- Carries one motor of a six-rotor cargo drone at the end of its arm, and houses the motor's speed controller. 240 a year.
- Datum: where motor axis (vertical) and arm axis cross. "Inward" is toward the aircraft.
- Arm: carbon tube, 35 mm h8, ending 68 mm inward. It has a 4.1 mm hole in its underside, 107.5 mm inward. The pod must come off for repair.
- Motor: sits on top with four M4 screws on a 45 mm circle, at 45° to the arm, put in from below. Its leads come down 33 mm inward.
- Controller: 50 × 40 × 17 mm, on a flat cover that closes the pod from below. The cover has three M3 screws on a 43 mm radius, one of them pointing outward.
- Supply and signal leads arrive inside the tube.
- Loads: 147 N up, 6 N m about the motor axis.
- Under the rotor: stay within 110 mm across there. Salt air, showers.

One piece should join motor, controller and arm, so that nothing works loose between them. It is milled from 6061, because 240 a year would not repay a casting die, and the metal also carries heat away. Anodising protects it.

The body is a drum, 96 mm across, with 1.8 mm walls. The roof is 3 mm thick, because it takes the thrust through the motor's screws. The room below is 34 mm deep, twice the controller's height, which leaves space to loop the leads. Its corners have 6.5 mm radii for the cutter.

A neck of 40 mm takes 48 mm of the tube in a bore of 35.05 mm and stops it on a shoulder. Beyond that a 25 mm way lets the leads through. At the mouth the bending is 147 N × 116 mm = 17 N m, so a thicker slit ring lies there, pinched by one M4 screw. A second M4 screw enters the tube's hole from below. It sets the angle and keeps the pod on if the clamp slips.

The pinch screw's hole has a spot face of 8 mm, level with the lug's top. Without it the screw's 7 mm head overlaps the blend between ring and lug by 1 mm and rides up 0.16 mm on it, so it sits askew.

The model, in CadQuery:

```python
"""Pod."""

import cadquery as cq

PITCH = {2: 0.4, 3: 0.5, 4: 0.7, 5: 0.8}
CLEAR = {2: 2.4, 3: 3.4, 4: 4.5, 5: 5.5}
TUBE_D = 35
CLAMP_BORE = TUBE_D + 0.05
POD_D, POD_TOP, POD_BOTTOM, POD_WALL, POD_ROOF = 96, 19, -18, 1.8, 3
POD_TAIL, POD_BLEND, POD_NECK_D, POD_END, POD_SEAT, POD_WAY = -62, 14, 40, -116, -68, 25
POD_RING_D, POD_RING_L, POD_LUG, POD_LUG_Y, POD_LUG_BLEND = 44, 17, (30, 14), 25.5, 6.5
POD_BORE, POD_THREAD = CLAMP_BORE, 8
POD_SLIT, POD_SLIT_SAW, POD_SLIT_END, POD_PIN_X = 1.5, 50, -100, POD_END + POD_RING_L / 2
LEAD_IN = 0.5
POD_SPOT_D = 8  # seat of the pinch screw's 7 mm head
POD_BOSS_R = 43
POD_BOSS_D = 7
POD_BOSS_ANGLES = (0, 120, 240)
POD_CORNER = 6.5
LEAD_X, LEAD_SLOT = -33, (15, 7)
MOTOR_PCD = 45

POD_SCREWS = (POD_BOSS_R, POD_BOSS_ANGLES[0], 360, len(POD_BOSS_ANGLES))
POD_PINCH = (POD_PIN_X, POD_LUG_Y)
POD_SAW_Y = TUBE_D / 2 + POD_SLIT_SAW / 2 - 5


def tapped(d, depth):
    """The room of the pod's blind tapped holes, drilled three pitches deeper than their thread."""
    core, drilled = d - PITCH[d], depth + 3 * PITCH[d]
    bottom = cq.Workplane("XY", origin=(0, 0, POD_BOTTOM))
    thread = bottom.polarArray(*POD_SCREWS).circle(d / 2).extrude(depth)
    return thread.union(bottom.polarArray(*POD_SCREWS).circle(core / 2).extrude(drilled))


def pod_body():
    base = cq.Workplane("XY", origin=(0, 0, POD_BOTTOM))
    height = POD_TOP - POD_BOTTOM
    return (
        base.circle(POD_D / 2)
        .extrude(height)
        .union(base.center(POD_TAIL / 2, 0).rect(-POD_TAIL, POD_NECK_D + 2).extrude(height))
        .edges("|Z")
        .filter(lambda e: POD_TAIL + 1 < e.Center().x < -1 and abs(e.Center().y) > 1)
        .fillet(POD_BLEND)
    )


def pod_room():
    room = (
        cq.Sketch()
        .circle(POD_D / 2 - POD_WALL)
        .parray(*POD_SCREWS)
        .circle(POD_BOSS_D / 2, mode="s")
        .reset()
        .vertices()
        .fillet(POD_CORNER)
        .reset()
    )
    return (
        cq.Workplane("XY", origin=(0, 0, POD_BOTTOM))
        .placeSketch(room)
        .extrude(POD_TOP - POD_BOTTOM - POD_ROOF)
    )


def pod_ring():
    """The clamp at the pod's mouth, with its lug."""
    mouth = cq.Workplane("YZ", origin=(POD_END, 0, 0))
    return (
        mouth.circle(POD_RING_D / 2)
        .extrude(POD_RING_L)
        .union(mouth.center(POD_LUG[0] / 2, 0).rect(*POD_LUG).extrude(POD_RING_L))
        .edges("|X")
        .filter(lambda e: 1 < e.Center().y < POD_LUG[0] - 1)
        .fillet(POD_LUG_BLEND - 3.4)
    )


neck = cq.Workplane("YZ", origin=(POD_END, 0, 0)).circle(POD_NECK_D / 2).extrude(POD_TAIL - POD_END)

bore = (
    cq.Workplane("XZ")
    .polyline(
        [
            (POD_END, 0),
            (POD_END, POD_BORE / 2 + LEAD_IN),
            (POD_END + LEAD_IN, POD_BORE / 2),
            (POD_SEAT, POD_BORE / 2),
            (POD_SEAT, POD_WAY / 2),
            (-POD_D / 3, POD_WAY / 2),
            (-POD_D / 3, 0),
        ]
    )
    .close()
    .revolve(360, (0, 0, 0), (1, 0, 0))
)

slit = (
    cq.Workplane("XY")
    .center(POD_END, POD_SAW_Y)
    .slot2D(2 * (POD_SLIT_END - POD_END) + POD_SLIT_SAW, POD_SLIT_SAW)
    .extrude(POD_SLIT / 2, both=True)
)

roof = cq.Workplane("XY", origin=(0, 0, POD_TOP))
lead = roof.center(LEAD_X, 0).slot2D(*LEAD_SLOT, 90).extrude(-POD_ROOF)
motor_screws = roof.polarArray(MOTOR_PCD / 2, 45, 360, 4).circle(CLEAR[4] / 2).extrude(-POD_ROOF)

pinch = cq.Workplane("XY", origin=(*POD_PINCH, 0))
# the spot face just skims the lug's top
spot = (
    cq.Workplane("XY", origin=(*POD_PINCH, POD_LUG[1] / 2 - 0.01))
    .circle(POD_SPOT_D / 2)
    .extrude(POD_RING_D)
)
pin = cq.Workplane("XY", origin=(POD_PIN_X, 0, 0)).circle(4 / 2).extrude(-POD_NECK_D)

result = (
    pod_body()
    .union(neck)
    .union(pod_ring())
    .cut(pod_room())
    .cut(bore)
    .cut(slit)
    .cut(lead)
    .cut(motor_screws)
    .cut(pinch.circle(4 / 2).extrude(POD_RING_D, both=True))
    .cut(pinch.circle(CLEAR[4] / 2).extrude(POD_RING_D))
    .cut(spot)
    .cut(pin)
    .cut(tapped(3, POD_THREAD))
)
```
